Background: a steel cross-piece spans the front of a power press. An upright M16 screw in front of it stops the ejector bar near the top of each stroke. The part wanted here holds that screw.

- The cross-piece is mild steel, 50 mm high and 30 mm deep, with a flat front face.
- The screw's axis is vertical, 21.5 mm in front of that face.
- The screw is 160 mm long and is reset for each die. Its lock nut, 24 mm across flats, goes on top for most settings and underneath for the lowest, so both ends need a square seat.
- The screw pushes up with 10 kN, up to 37 times a minute.
- The operator works close by, so no sharp edges.
- Painted together with the cross-piece.
- 40 are needed each year.

The load is an upward push 21.5 mm out from the cross-piece, so the part needs a long thread and a long joint to its neighbour. I choose a round boss of mild steel, which welds to the cross-piece.

It is 50 mm long, the full height of the cross-piece. That gives a 50 mm thread and a 50 mm weld down each side. On half the thread's cylinder, 10 kN makes about 8 MPa, so in the thread frequent resetting matters more than strength.

The weld is the weak spot. 10 kN at 21.5 mm bends it with 215 N m, up to 37 times a minute, which soon adds up to millions of loads. With 5 mm throats, bending (52 MPa) and shear (20 MPa) make about 55 MPa together, and a weld of this kind endures only about 26 MPa. So the grooves between the boss and the cross-piece must be filled to a throat of 12 mm on each side, which brings it down to 23 MPa. The tap is run through again after welding.

The diameter is 45 mm. A flat milled 21.5 mm from the axis puts the screw exactly where it belongs, and locates the boss for welding with a land 13 mm wide.

The ends are turned square to the thread, so the lock nut seats on either. Both rims have 1 mm chamfers for the operator's hands.

The part in build123d (millimetres):

```python
"""Stop boss."""

from build123d import *

WASHER = {12: (24, 13, 2.5), 20: (37, 21, 3), 24: (44, 25, 4)}  # ISO 7089: outside, bore, thickness
GIB_Y = 128
BRIDGE = (794, 50, 30)
BRIDGE_OFF = WASHER[12][2]
STOP_Y = -182
STOP_BOSS_D = 45
STOP_FLAT = -GIB_Y - BRIDGE_OFF - BRIDGE[2] - STOP_Y
CUT = Mode.SUBTRACT


def disc(d, z0, z1, centre=(0, 0), mode=Mode.ADD):
    with Locations((*centre, (z0 + z1) / 2)):
        Cylinder(d / 2, abs(z1 - z0), mode=mode)


def block(xs, ys, zs, mode=Mode.ADD):
    with Locations(tuple(sum(span) / 2 for span in (xs, ys, zs))):
        Box(*(abs(b - a) for a, b in (xs, ys, zs)), mode=mode)


half = BRIDGE[1] / 2
with BuildPart() as boss:
    disc(STOP_BOSS_D, -half, half)
    chamfer(boss.edges().filter_by(GeomType.CIRCLE), 1)
    disc(16, -half, half, mode=CUT)
    block((-STOP_BOSS_D, STOP_BOSS_D), (STOP_FLAT, STOP_BOSS_D), (-half, half), CUT)

result = boss.part
```
